- Four of these clamp a motor's aluminium frame end to end; 12,000 a year.
- Datum: the face under the head. It presses on a sealing washer 9 mm outside, 5.7 bore, in a recess 9.2 across.
- The bolt passes 5.5 mm holes. The far piece, die-cast aluminium, begins 221.5 mm from the datum and has an M5 thread 8.4 mm deep in a hole 10 mm deep.
- Tightened to 3 N m from the head end, with a key.
- The frame then warms by 100 K and grows more than steel does.
- The four together hold a joint against 45 N m of bending and 36 N m of torque.

Heat decides this bolt. At 3 N m it pulls about 3/(0.2 × 0.005) = 3,000 N. Over 221.5 mm and 100 K the aluminium grows 0.24 mm more than the steel, which adds up to 3.6 kN on a 4.5 mm shank. The M5 thread, 14.2 mm², then sees about 465 MPa. Class 8.8 yields at 640.

The long shank is 4.5 mm rather than 5. It stretches more easily, and it is also the size from which an M5 thread rolls up. So the bolt is headed from 23MnB4 wire, rolled over its last 14 mm and hardened.

A length of 228.5 mm puts 7 mm of the bolt in the aluminium and stays off the hole's bottom. The 8.5 mm head covers most of the washer and has a 4 mm hexagon socket.

The thread has to start unseen in a 4.2 mm tapped bore 221.5 mm away. A square end, at the full 5 mm, is 0.8 mm too wide to enter and can catch or cross. So the end has a chamfer of 0.6 mm at 45°, down to 3.8 mm. That leaves 6.4 mm of full thread in the aluminium, still 1.3 diameters.

CAD program (CadQuery, mm):

```python
"""Tie bolt. A socket head as ISO 4762 on a reduced shank, with a short rolled thread and a chamfered point."""

from math import cos, pi
import cadquery as cq

LEAD_IN = 0.5
TIE_D = 5
TIE_L = 228.5
TIE_HEAD_D, TIE_SHANK_D, TIE_ROLLED, TIE_KEY, TIE_SOCKET = 8.5, 4.5, 14, 4, 2.7
TIE_POINT = 0.6  # chamfer at 45 degrees, so that the thread starts unseen in its 4.2 bore


head, shank, thread = TIE_HEAD_D / 2, TIE_SHANK_D / 2, TIE_D / 2
bolt = (
    cq.Workplane("XZ")
    .polyline([
        (0, TIE_D),
        (head - LEAD_IN, TIE_D),
        (head, TIE_D - LEAD_IN),
        (head, 0),
        (shank, 0),
        (shank, TIE_ROLLED - TIE_L),
        (thread, TIE_ROLLED - TIE_L),
        (thread, TIE_POINT - TIE_L),
        (thread - TIE_POINT, -TIE_L),
        (0, -TIE_L),
    ])
    .close()
    .revolve(360, (0, 0), (0, 1))
)
socket = (
    cq.Workplane("XY")
    .workplane(offset=TIE_D)
    .polygon(6, TIE_KEY / cos(pi / 6))
    .extrude(-TIE_SOCKET)
)

result = bolt.cut(socket)
```
